This is the lower half of a drone's exchangeable battery pack: floor, runners and both end walls. A hood of 1 mm sheet closes sides and top, and its flanges lie on the runners. We need 180 a year.

Measure from the floor's underside, the front face and the centreline. The pack slides rearward on two rails. Their slots are 2.8 high and end at ±142.5, and their shelves begin at ±134. The pack is 550 long, and the hood's lid has its underside at 195.

It carries three cell modules of 232 x 140 x 176, 11.2 kg each, and behind them a small control unit with M4 threads at ±50. The rear wall passes a plug of 70 x 34 at height 55, whose unit has M5 threads at ±80. The front wall takes a pull handle with M5 threads 120 apart. A 2 mm front plate lies on its front face, held by the handle's screws and by two 3 mm rivets, which sit 103 left of the centreline, seen from the front, at heights 16 and 183. After a flight the charger blows cooling air through the pack from front to rear. People push it in by hand, often a little askew.

I cut the tray from one 1 mm sheet of 5052 and bend it, so floor, runners and end walls need no joints.

The floor is 282 wide and runs straight out into the runners. Each rests 7 mm on its shelf, with 1.5 to the slot's end. With the hood's flange on top the runner is 2 mm thick in a slot of 2.8. Its rear corners are cut back by 8 over a length of 40, so a pack held askew still finds the slots.

The end walls rise to the hood's lid and turn inward in 22 mm lips. Clinch nuts in the lips and runners take the hood's screws. Nobody could hold a nut behind the lips once the pack is closed.

For the cooling air the front wall has an opening of 110 x 130, beside the handle. The rear wall has fifteen slots of 36 x 5, high up, above the plug.

The part in CadQuery (millimetres):

```python
"""Pack tray."""

import cadquery as cq

PACK_L = 550
PACK_W = 242
PACK_H = 196
PACK_T = 1
RUNNER = 141
FRONT_Z = 108
HANDLE_X = 75
HANDLE_PITCH = 120
VENT_X = -45
VENT = (110, 130)
RUNNER_SCREW_X, RUNNER_SCREWS_Y = 129, (40, 275, 510)
PLUG_HEIGHT = 55
UNIT_SCREW_X = 80
RUNNER_NOSE = (8, 40)
OUTLET, OUTLET_Z, OUTLET_PITCH, OUTLETS = (36, 5), 165, 12, 15
CLEAR = {3: 3.4, 4: 4.5, 5: 5.5, 6: 6.6, 8: 9, 10: 11, 12: 13}
CLINCH = {3: (4.2, 6.3, 1.5), 4: (5.4, 7.9, 2)}  # hole, body and its height
RIVET_PLAY = 0.1
BOTH = (1, -1)

PACK_LIP, WALL_HALF, LID_UNDER = 22, PACK_W / 2 - 4, PACK_H - PACK_T
RUNNER_SCREWS = [(s * RUNNER_SCREW_X, y) for s in BOTH for y in RUNNER_SCREWS_Y]
LIP_SCREWS = [(0, 13), (0, PACK_L - 13)]
MANAGER_Y = 462
MANAGER_SCREWS = [(s * 50, MANAGER_Y) for s in BOTH]
HANDLE_SCREWS = [(HANDLE_X, FRONT_Z + s * HANDLE_PITCH / 2) for s in BOTH]
FRONT_RIVETS = [(-WALL_HALF + 14, z) for z in (16, PACK_H - 13)]
UNIT_SCREWS = [(s * UNIT_SCREW_X, PLUG_HEIGHT) for s in BOTH]
PLUG_NOSE = (70, 34)


def block(width, length, height, z=0):
    """A block that stands on height z, midway along the pack."""
    return cq.Workplane("XY", origin=(0, PACK_L / 2, z)).box(width, length, height, centered=(True, True, False))


def window(wall, x, z, size):
    """A cutter for a rounded opening through a wall."""
    return wall.center(x, z).rect(*size).extrude(-PACK_T).edges("|Y").fillet(5)


def make_pack_tray():
    """The floor, whose edges are the runners, with front and back wall. The cells take up a flight's heat; the charger blows it out through vent and slots."""
    t = PACK_T

    # bent sheet: floor, walls and lips
    inside = block(2 * WALL_HALF, PACK_L - 2 * t, LID_UNDER - 2 * t, t).edges("|X").fillet(t)
    tray = (
        block(2 * WALL_HALF, PACK_L, LID_UNDER)
        .edges("|X")
        .fillet(2 * t)
        .cut(inside)
        .cut(block(2 * WALL_HALF, PACK_L - 2 * PACK_LIP, 3 * t, LID_UNDER - 2 * t))
        .union(block(2 * RUNNER, PACK_L - 4 * t, t))
    )

    # holes in floor and lips
    floor = cq.Workplane("XY", origin=(0, 0, t))
    lips = cq.Workplane("XY", origin=(0, 0, LID_UNDER))
    tray = tray.copyWorkplane(floor).pushPoints(RUNNER_SCREWS).hole(CLINCH[3][0], t)
    tray = tray.copyWorkplane(lips).pushPoints(LIP_SCREWS).hole(CLINCH[3][0], t)
    tray = tray.copyWorkplane(floor).pushPoints(MANAGER_SCREWS).hole(CLEAR[4], t)

    # holes in front and back wall
    front = cq.Workplane("XZ")
    back = cq.Workplane("XZ", origin=(0, PACK_L - t, 0))
    tray = tray.copyWorkplane(front).pushPoints(FRONT_RIVETS).hole(3 + RIVET_PLAY, t)
    tray = tray.copyWorkplane(front).pushPoints(HANDLE_SCREWS).hole(CLEAR[5], t)
    tray = tray.copyWorkplane(back).pushPoints(UNIT_SCREWS).hole(CLEAR[5], t)

    # vent, plug opening and outlet slots
    tray = tray.cut(window(front, VENT_X, FRONT_Z, VENT))
    tray = tray.cut(window(back, 0, PLUG_HEIGHT, [side + 2 for side in PLUG_NOSE]))
    outlets = (
        cq.Workplane("XZ", origin=(0, PACK_L - t, OUTLET_Z))
        .rarray(OUTLET_PITCH, 1, OUTLETS, 1)
        .slot2D(*OUTLET, angle=90)
        .extrude(-t)
    )
    tray = tray.cut(outlets)

    # pointed runners
    for s in BOTH:
        nose = [(s * RUNNER, PACK_L), (s * (RUNNER - RUNNER_NOSE[0]), PACK_L), (s * RUNNER, PACK_L - RUNNER_NOSE[1])]
        tray = tray.cut(cq.Workplane("XY").polyline(nose).close().extrude(2 * t))
    return tray


result = make_pack_tray()
```
